This is the body of a laboratory vacuum filter. It holds the slurry, seats in a flask and connects the flask to a pump. Heights run from the wide end of the flask's socket.

- Socket: standard taper 24/40, 24.0 mm at height 0, 1 in 10 on the diameter, 40 mm deep, greased.
- Drip tube on the axis, 8 mm outside, put in from below. Its widened rim meets the body in a gas-tight circle, 15.1 mm across at 30.5 and 14.0 mm at 32.3. It expands 3.3 millionths a kelvin.
- Air rises around the drip tube to a rubber hose, 8 mm bore, up to 20 mm outside.
- Charge: 350 mL with 20 mm of freeboard, draining fully.
- Room: 105 mm circle, up to height 160.
- Loads: full vacuum below the circle, 18 N down on it; hose 45 N along, 20 N sideways briefly.
- Solvents, acids other than hydrofluoric and hot phosphoric, −20 to 180 °C.
- 2,000 a year.

Solvents, heat and a gas-tight joint to a tube of low expansion point to borosilicate glass 3.3, fused to that tube. At 2,000 a year it is worked from drawn tube on a glass lathe, without moulds: cup, neck and sidearm are fused, then annealed with the drip tube in place. The cone is ground last.

The cup is 88 mm tube with a 2.5 mm wall. It holds about 515 mL, so 350 mL leaves 30 mm of freeboard. Its floor falls 12 degrees to the throat.

The cone's bore narrows to 16 mm, which lets the 15.1 mm rim through. The neck is 22 mm, so the 24 mm cone stands proud and the wheel runs out.

The sidearm sits 17.5 mm up, which keeps the hose clear of the cup. Four barbs, 10.4 to 9.2 mm, stretch the 8 mm hose. The arm's root is 12 mm across and blended R4, because the sideways pull bends it. That pull gives 5.6 MPa behind the largest barb before notch effects, so it must stay brief.

CAD program (build123d, mm):

```python
"""Funnel. The drip point is the drip tube's lower tip; the socket's wide end, height 0 in the brief, is at 48.5 here."""

from math import cos, radians, tan
from build123d import *

HEIGHT = 190  # all heights run from the drip point
CUP_D = 88
CUP_WALL = 2.5
BOWL_R = 34
FLOOR_H = 83  # underside of the bowl, at the neck
FLOOR_ANGLE = 12
THROAT_D = 18
THROAT_R = 3
RIM_D = 94
BEAD_H = 3.2
BEAD_R = 1.8
BEAD_ROOT = 5  # below the top
MOUTH_R = 3.5
CONE_H = 8.5  # its narrow end
CONE_D = 24  # up to 0.15 over; ground to Ra 1 or finer
CONE_L = 40
CONE_TAPER = 0.1
CONE_BORE = 18.2  # at the wide end
CONE_MOUTH = 16  # bore at the narrow end
NECK_D = 22
NECK_WALL = 2.2
SHOULDER_H = 1.2
SHOULDER_R = 2.2
BORE_STEP_H = 2
TAPER_R = 12  # where a straight tube runs into a taper
DRIP_D = 8
DRIP_WALL = 1.5
FLARE_H = 70  # where it starts to widen
FLARE_ANGLE = 16
EDGE_R = 0.5  # fire-polished tube ends
ROOF_H = 79  # top of the gas passage
ROOF_R = 1.2
LIP_H = 80.2  # where the flare's bore turns outward
LIP_ANGLE = 20  # it drains toward the drip tube
SEAL_BLEND = 2.2
SEAM_D = 15.1  # rim of the flare, where it is fused to the foot of the cup
SEAM_TOP_D = 14  # the seam lies about square to the wall
ARM_H = 66
ARM_D = 12
ARM_WALL = 2.2
ARM_BLEND = 4  # side seal: as wide below the arm as above it
ARM_ROOT_L = 9  # where it starts, within the neck's wall
ARM_TAPER_L = 16.5  # where it starts to narrow
ARM_L = 45.5
STEM_D = 9.3  # behind the barbs
STEM_BORE = 5.2
TIP_BORE = 4.2
BARBS = 4
BARB_D = 10.4  # the largest crest
BARB_STEP = 0.4  # each barb is so much smaller across
BARB_PITCH = 5
BARB_BACK = 1
CREST_R = 0.4
ROOT_R = 2.2
cup_r, neck_r, drip_r, arm_r = CUP_D / 2, NECK_D / 2, DRIP_D / 2, ARM_D / 2
bore_r, foot_r = neck_r - NECK_WALL, neck_r - CUP_WALL
cone_top = CONE_H + CONE_L
barb_l = BARBS * BARB_PITCH


def floor_h(r, wall=0):
    """Height of the bowl's floor at a radius: outside, or a wall further in."""
    return FLOOR_H + (r - neck_r) * tan(radians(FLOOR_ANGLE)) + wall / cos(radians(FLOOR_ANGLE))


def flare_r(h, wall=0):
    """Radius of the drip tube's flare at a height: outside, or a wall further in."""
    return drip_r - wall + (h - FLARE_H) * tan(radians(FLARE_ANGLE))


def lip_h(r):
    """Height of the ring seal's upper face at a radius."""
    return LIP_H + (r - lip_r) * tan(radians(LIP_ANGLE))


lip_r = flare_r(LIP_H, DRIP_WALL)
SEAM = [(SEAM_D / 2, ROOF_H), (SEAM_TOP_D / 2, lip_h(SEAM_TOP_D / 2))]
CUP_OUTER = [
    (neck_r, FLOOR_H, SEAL_BLEND),
    (cup_r, floor_h(cup_r), BOWL_R),
    (cup_r, HEIGHT - BEAD_ROOT, BEAD_R),
    (RIM_D / 2, HEIGHT - BEAD_H, BEAD_R),
    (RIM_D / 2, HEIGHT, BEAD_R),
]
CUP_INNER = [
    (foot_r, lip_h(foot_r), SEAL_BLEND),
    (THROAT_D / 2, floor_h(THROAT_D / 2, CUP_WALL), THROAT_R),
    (cup_r - CUP_WALL, floor_h(cup_r - CUP_WALL, CUP_WALL), BOWL_R - CUP_WALL),
    (cup_r - CUP_WALL, HEIGHT, MOUTH_R),
]
CONE = [((CONE_D - CONE_L * CONE_TAPER) / 2, CONE_H, EDGE_R), (CONE_D / 2, cone_top)]
SHOULDER = [(neck_r, cone_top + SHOULDER_H, SHOULDER_R)]
NECK_INNER = [
    (CONE_MOUTH / 2, CONE_H, EDGE_R),
    (CONE_BORE / 2, cone_top, SHOULDER_R),
    (bore_r, cone_top + BORE_STEP_H, TAPER_R),
    (bore_r, ROOF_H, ROOF_R),
]
ARM_OUTER = [(arm_r, ARM_ROOT_L), (arm_r, ARM_TAPER_L, TAPER_R)]
for k in range(BARBS):
    step, crest = k * BARB_STEP / 2, ARM_L - barb_l + k * BARB_PITCH
    ARM_OUTER += [(STEM_D / 2 - step, crest - BARB_BACK, ROOT_R), (BARB_D / 2 - step, crest, CREST_R)]
ARM_OUTER += [(STEM_D / 2 - BARBS * BARB_STEP / 2, ARM_L)]
ARM_INNER = [
    (arm_r - ARM_WALL, (drip_r + bore_r) / 2),
    (arm_r - ARM_WALL, ARM_TAPER_L, TAPER_R),
    (STEM_BORE / 2, ARM_L - barb_l - BARB_BACK, TAPER_R),
    (TIP_BORE / 2, ARM_L),
]


def closed(profile):
    """A profile, led to the axis at both ends."""
    return [(0, profile[0][1]), *profile, (0, profile[-1][1])]


def half_section(corners, plane):
    """The face inside a profile, with its corners rounded."""
    with BuildSketch(plane) as half:
        Polygon(*[corner[:2] for corner in corners], align=None)
        for r, z, radius in (corner for corner in corners if len(corner) == 3):
            fillet(half.vertices().sort_by_distance((r, z, 0))[0], radius)
    return half.sketch


outside = CONE + SHOULDER + CUP_OUTER
inside = NECK_INNER + SEAM + CUP_INNER
arm_axis = Axis((0, 0, ARM_H), (1, 0, 0))
arm_plane = Plane((0, 0, ARM_H), x_dir=(0, 0, 1), z_dir=(0, 1, 0))
with BuildPart() as funnel:
    # Cone, neck and cup, drawn in where the ring seal lies
    revolve(half_section(outside + inside[::-1], Plane.XZ), Axis.Z)
    # Sidearm, blended into the neck outside and inside at an even wall
    revolve(half_section(closed(ARM_OUTER), arm_plane), arm_axis)
    fillet(funnel.edges(Select.LAST).filter_by(GeomType.BSPLINE), ARM_BLEND)
    revolve(half_section(closed(ARM_INNER), arm_plane), arm_axis, mode=Mode.SUBTRACT)
    fillet(funnel.edges(Select.LAST).filter_by(GeomType.BSPLINE), ARM_BLEND + ARM_WALL)
    fillet(funnel.faces().sort_by(Axis.X)[-1].edges(), EDGE_R)

result = funnel.part
```
